This short shaft brings the tool flange's drive into a robot's wrist, through the middle of another hollow shaft. Distances are in mm back from the point where it meets a Ø20 cross shaft.
- Front: a mitre gear, bore 17, from 20 to 45, key 5 x 22. A circlip holds it.
- Hollow shaft: from 49 to 228, 20 mm bore between two drawn-cup needle bearings (17 x 23 x 12) at 49.6 to 61.6 and 215.5 to 227.5. The needles run straight on this shaft. The front bearing is pressed in after this shaft is in place.
- A needle thrust bearing 4 thick at each end of the hollow shaft. The rear one is followed by a 1 mm shim and a circlip.
- Rear: a loose sleeve with a 19-tooth involute spline, module 0.8, pressure angle 20°, which joins it to the next shaft, whose end lies at 260. The sleeve needs a stop at 236.
- Up to 53 N m and about 2,100 rpm, in grease.
- 3,000 a year.

The needles decide the material. They need a hard, ground track, so the shaft is 16MnCr5, turned, case-hardened to 60 HRC and ground to 16.995 mm where they run. Between the two tracks it stays at Ø18, 1 mm clear of the hollow shaft all round.

The front seat is 17.012 for a tight gear, with a keyway and a circlip groove just ahead of the gear. The nose ends 17 mm from the crossing point, 7 mm clear of the cross shaft. A second groove behind the shim lets the two circlips trap both thrust bearings, and the shim sets the end play.

The spline is hobbed over the last 14 mm and needs 8 mm of run-out, cut down to Ø13. The full diameter ahead of it is the sleeve's stop. That run-out is the weakest place: 53 N m gives 16 · 53,000 / (π · 13³) = 123 MPa in shear, which this steel bears easily.

CAD program (FreeCAD, mm):

```python
"""J6 mitre shaft. z = 0 is the point where it meets the cross shaft, and z points forward: 20 back is z = -20."""

import math
import FreeCAD as App
import Part
from FreeCAD import Vector


def polar(r, angle, z=0):
    return Vector(r * math.cos(math.radians(angle)), r * math.sin(math.radians(angle)), z)


def stepped(outside, lead=0.5):
    """A turned outline from runs (d, from, to), with a chamfer at each end."""
    corners = [(d / 2, z) for d, *ends in outside for z in ends]
    (r0, z0), (r1, z1) = corners[0], corners[-1]
    return ([(0, z0), (r0 - lead, z0), (r0, z0 + lead)] + corners[1:-1]
            + [(r1, z1 - lead), (r1 - lead, z1), (0, z1)])


SNUG = 0.012
END_PLAY = 0.2
MITRE_KEY = (5, 22, 2, 5)  # width, length, proud, height
THRUST_BEARING, SHIM = (17.1, 30, 4), (17.1, 24, 1)  # the shims are picked to set an end play and a mesh
CIRCLIP = (16.2, 1)  # DIN 471: groove diameter, thickness; the groove is 0.1 wider
MITRE_FRONT, MITRE_BACK = 20, 45
MITRE_NOSE = MITRE_FRONT - 3
MITRE_MIDDLE = MITRE_FRONT + 13
D17 = 17 + SNUG
RACEWAY = 16.995  # h5 under the needles
SPLINE_MODULE, SPLINE_PLAY, SPLINE_DEPTH = 0.8, 0.05, 1.2
SPLINE_TEETH, SPLINE_LENGTH, SPLINE_RUNOUT = 19, 14, 8
S17 = round(SPLINE_MODULE * (SPLINE_TEETH + 2), 1)
BEVEL_SHAFT_BACK, MITRE_SHAFT_BACK = -228, -258
REAR_THRUST = BEVEL_SHAFT_BACK - END_PLAY / 2 - THRUST_BEARING[2]
SPLINE_END = MITRE_SHAFT_BACK + SPLINE_LENGTH
SHOULDER = SPLINE_END + SPLINE_RUNOUT

# Grooves for the circlips and the hob's run-out
CLIP_GROOVE, CLIP_WIDTH = CIRCLIP[0], CIRCLIP[1] + 0.1
REAR_CLIP = REAR_THRUST - SHIM[2]
RUNOUT_GROOVE = round(SPLINE_MODULE * (SPLINE_TEETH - 2.75), 1)


def flanks(module, teeth, backlash, addendum):
    """Three points (radius, half the tooth's angle) up a 20 degree involute, and the root's radius."""
    pitch = module * teeth / 2
    base, root, top = pitch * math.cos(math.radians(20)), pitch - 1.25 * module, pitch + addendum * module
    involute = lambda r: math.tan(math.acos(base / r)) - math.acos(base / r)
    half = (math.pi * module / 2 - backlash) / (2 * pitch) + involute(pitch)
    return [(r, math.degrees(half - involute(r))) for r in (base, pitch, top)], root


def tooth_outline(module, teeth, backlash, addendum, z):
    (low, middle, top), root = flanks(module, teeth, backlash, addendum)
    edges = []
    for k in range(teeth):
        at = lambda r, a: polar(r, 360 * k / teeth + a, z)
        edges += [
            Part.LineSegment(at(root, -low[1]), at(low[0], -low[1])).toShape(),
            Part.Arc(at(low[0], -low[1]), at(middle[0], -middle[1]), at(top[0], -top[1])).toShape(),
            Part.LineSegment(at(top[0], -top[1]), at(top[0], top[1])).toShape(),
            Part.Arc(at(top[0], top[1]), at(middle[0], middle[1]), at(low[0], low[1])).toShape(),
            Part.LineSegment(at(low[0], low[1]), at(root, low[1])).toShape(),
            Part.LineSegment(at(root, low[1]), at(root, 360 / teeth - low[1])).toShape(),
        ]
    return Part.Face(Part.Wire(edges))


def spline(start, end):
    """What the hob leaves of a shaft."""
    outline = tooth_outline(SPLINE_MODULE, SPLINE_TEETH, SPLINE_PLAY, SPLINE_DEPTH, start)
    return outline.extrude(Vector(0, 0, end - start))


def keyway(key, d, middle):
    """A round-ended keyway, open toward +x."""
    width, length, proud, height = key
    floor = d / 2 + proud - height
    r = width / 2
    low, high = middle - length / 2, middle + length / 2
    a, b = Vector(floor, r, low + r), Vector(floor, r, high - r)
    c, d = Vector(floor, -r, high - r), Vector(floor, -r, low + r)
    outline = Part.Wire([
        Part.LineSegment(a, b).toShape(),
        Part.Arc(b, Vector(floor, 0, high), c).toShape(),
        Part.LineSegment(c, d).toShape(),
        Part.Arc(d, Vector(floor, 0, low), a).toShape(),
    ])
    return Part.Face(outline).extrude(Vector(height, 0, 0))


profile = stepped([
    (S17, MITRE_SHAFT_BACK, SPLINE_END),
    (RUNOUT_GROOVE, SPLINE_END, SHOULDER),
    (RACEWAY, SHOULDER, REAR_CLIP - CLIP_WIDTH),
    (CLIP_GROOVE, REAR_CLIP - CLIP_WIDTH, REAR_CLIP),
    (RACEWAY, REAR_CLIP, -213),
    (18, -213, -65),
    (RACEWAY, -65, -MITRE_BACK),
    (D17, -MITRE_BACK, -MITRE_FRONT),
    (CLIP_GROOVE, -MITRE_FRONT, -MITRE_FRONT + CLIP_WIDTH),
    (D17, -MITRE_FRONT + CLIP_WIDTH, -MITRE_NOSE),
])

# Drawn on the -x side, so that the seam falls in a gap between two spline teeth
points = [Vector(-r, 0, z) for r, z in profile]
shaft = Part.Face(Part.makePolygon(points + points[:1])).revolve(Vector(0, 0, 0), Vector(0, 0, 1), 360)

shaft = shaft.cut(keyway(MITRE_KEY, 17, -MITRE_MIDDLE))

blank = Part.makeCylinder(17, SPLINE_LENGTH + 2, Vector(0, 0, MITRE_SHAFT_BACK - 1))
shaft = shaft.cut(blank.cut(spline(MITRE_SHAFT_BACK - 2, SPLINE_END + 2)))

result = shaft.removeSplitter()
Part.show(result)
```
